Inside two doors of our generator set a mechanic finds a hand-worked device: on one side the battery isolator, on the other a pump that empties the engine's sump. Each needs a bracket on the skid rail, and one design must serve both.

Measure depth inward from the rail's outer face. The rail's top flange is 4.76 thick and 60 deep, and its underside is free. On its upper side a door sill stands at depths 43 to 45. Both devices have an M22x1.5 thread that passes upright through the bracket at depth 112, with a nut 30 across flats. The isolator's body, 58 in diameter, hangs below; the pump's barrel, 34 in diameter, stands above.

Allow for a hand that pushes down on the pump with 300 N. Oil and damp are normal there. With one on each side, that makes 800 a year.

This is a short shelf with one hole, so a flat plate is enough: 4.76 mm S235, laser-cut without a bend, welded to the rail and powder coated with the skid. It is symmetrical, so the same piece fits either side.

It lies under the rail's flange because the door sill stands on top. It laps the flange from depth 30 to 60. The rounded corners take 8 of that, which leaves 22 mm of straight edge along each side for the weld.

The hole is 22.4, for the M22 thread. The plate is 72 wide and ends 36 beyond the hole's centre, so the isolator's 58 mm body bears all round with 7 to spare.

A 300 N push acts 52 from the flange's edge and bends the plate there with 15.6 N m. The section has 72 x 4.76² / 6 = 272 mm³, so the stress is 57 MPa, about a quarter of the steel's yield. The corners have a radius of 8, since hands work around them.

CAD program (FreeCAD, mm):

```python
"""Service bracket. Welded under a rail's top flange, inside a front door; x is the depth from the rail's outer face, and z = 0 the flange's underside."""

import FreeCAD as App
import Part
from FreeCAD import Vector

PLATE = 4.76
RAIL_TOP = 60
SERVICE_AT = (112, 205)
SERVICE_D = 22

plate = Part.makeBox(SERVICE_AT[0] + 36 - RAIL_TOP / 2, 72, PLATE, Vector(RAIL_TOP / 2, -36, -PLATE))
corners = [e for e in plate.Edges if e.BoundBox.ZLength > PLATE / 2]
plate = plate.makeFillet(8, corners)

hole = Part.makeCylinder((SERVICE_D + 0.4) / 2, PLATE + 2, Vector(SERVICE_AT[0], 0, -PLATE - 1))

result = plate.cut(hole)
Part.show(result)
```
